This piece joins a toy tank's wheel to its axle. Distances run outward from the end face of the axle's bearing. The axle is a 5 mm hardened steel pin, knurled near its tip, and ends at 17 mm. The wheel has a round bore of 9.3 mm from 2.9 to 9.1 mm, and a hexagonal socket from 19.5 to 27.3 mm that narrows from 6.85 to 6.7 mm across flats. A 2.3 x 8 mm screw comes in from outside through 2.6 mm of wheel and must hold it on. Up to 0.06 N·m of torque and 51 N of wheel load pass through, and owners may take the wheel off. Yearly need: 400,000.

The axle stops short of the socket, so the driver is a sleeve at one end and a solid hexagon at the other. Acetal is tough enough for the press fit and moulds complete, with a core pin from each end: one for the axle's hole, one for the screw's.

The sleeve starts 0.3 mm off the bearing and tapers from 9.2 to 8.8 mm, so it fills the wheel's round bore with little play and keeps the wheel from tilting. The hexagon sits nearer the wheel's middle and takes most of the load. It is 6.6 mm across flats, tapering to 6.4, and slides into its socket by hand.

The axle's hole starts at 5.13 mm and narrows to 4.92 mm only for the last 4.7 mm. The axle therefore finds its line before the press begins, and the knurl bites at the tip. The outer end has a 7 mm deep pilot hole in which the screw cuts 5.4 mm of thread.

The part in build123d (millimetres):

```python
"""Wheel driver. Pressed on the knurled axle; its hexagon carries the wheel. Z runs outward from the toy's middle; the end face of the axle's bearing, the brief's datum, is at Z = 52."""

from math import cos, dist, pi, radians, sin, tan
from build123d import *

DRAFT = 1.0
PIN_DRAFT = 0.6
SCREW_D = 2.3
SCREW_L = 8
PILOT = 1.8
TRACK = 145
HUB_WALL = 1.2
DISH = 8
HEX_AF, DRIVER_D, AXLE_D = 6.5, 9, 5
AXLE_BOSS = 52
AXLE_TO = 69
CUT = Mode.SUBTRACT


def polar(r, angle, about=(0, 0)):
    return (about[0] + r * cos(radians(angle)), about[1] + r * sin(radians(angle)))


def inset(points, by):
    """The outline with each edge moved inward; by is one distance, or one for each edge."""
    edges = list(zip(points, [*points[1:], points[0]]))
    way = 1 if sum(a[0] * b[1] - b[0] * a[1] for a, b in edges) > 0 else -1
    lines = []
    for (a, b), d in zip(edges, by if isinstance(by, list) else [by] * len(edges)):
        nx, ny = way * (a[1] - b[1]) / dist(a, b), way * (b[0] - a[0]) / dist(a, b)
        lines.append((nx, ny, nx * a[0] + ny * a[1] + d))
    return [((c * e - b * f) / (a * e - b * d), (a * f - c * d) / (a * e - b * d)) for (a, b, c), (d, e, f) in zip([lines[-1], *lines], lines)]


def lean(height, draft=DRAFT):
    return height * tan(radians(draft))


def ruled(*rings, on=Plane.XY, mode=Mode.ADD):
    """A ruled loft through polygons, whose flat sides stay planes."""
    rings = [[Vector(*p) for p in ring] for ring in rings]
    faces = [Face(Wire.make_polygon(ring)) for ring in (rings[0], rings[-1])]
    for low, high in zip(rings, rings[1:]):
        for a, b, c, d in zip(low, [*low[1:], low[0]], [*high[1:], high[0]], high):
            flat = abs((b - a).cross(d - a).normalized().dot(c - a)) < 1e-7
            faces.append(Face(Wire.make_polygon([a, b, c, d])) if flat else Face.make_surface_from_curves(Edge.make_line(a, b), Edge.make_line(d, c)))
    add(on.location * Solid(Shell(faces)).fix(), mode=mode)


def at_height(points, z):
    return [(x, y, z) for x, y in points]


def block(points, z0, z1, draft=DRAFT, on=Plane.XY, mode=Mode.ADD):
    """Extrudes an outline from z0 to z1; it narrows on the way by the draft."""
    ruled(at_height(points, z0), at_height(inset(points, lean(abs(z1 - z0), draft)), z1), on=on, mode=mode)


def turned(profile, at=(0, 0), on=Plane.XY, mode=Mode.ADD):
    """Revolves a profile of (radius, z) about an axis along z."""
    face = Face(Wire.make_polygon([(r, 0, z) for r, z in profile]))
    add(on.location * Pos(*at) * Solid.revolve(face, 360, Axis.Z), mode=mode)


def post(d, z0, z1, at=(0, 0), draft=PIN_DRAFT, on=Plane.XY, mode=Mode.ADD):
    """A round boss or pocket from its root at z0 to its tip at z1, where it is d across."""
    turned([(0, z0), (d / 2 + lean(abs(z1 - z0), draft), z0), (d / 2, z1), (0, z1)], at, on, mode)


def pilot(z, way, at=(0, 0), deep=SCREW_L, on=Plane.XY):
    """The hole in which a screw cuts its thread, with a lead-in at its mouth z."""
    turned([(0, z), (SCREW_D / 2 + 0.1, z), (PILOT / 2 + 0.03, z + way * 0.4), (PILOT / 2 + 0.03 - lean(deep, PIN_DRAFT), z + way * deep), (0, z + way * deep)], at, on, CUT)


def hexagon(across_flats):
    return [polar(across_flats / 2 / cos(pi / 6), 60 * k) for k in range(6)]


start, shoulder, end = AXLE_BOSS + 0.3, TRACK / 2 - 1.2, TRACK / 2 + DISH - HUB_WALL
with BuildPart() as p:
    post(DRIVER_D - 0.2, start, shoulder)
    block(hexagon(HEX_AF + 0.1), shoulder, end, PIN_DRAFT)
    r, seat = AXLE_D / 2, AXLE_TO - 4.7
    turned([(0, start), (r + 0.5, start), (r + 0.065, start + 0.5), (r - 0.04, seat), (r - 0.04, AXLE_TO + 0.3), (0, AXLE_TO + 0.3)], mode=CUT)
    pilot(end, -1, deep=7)

result = p.part
```
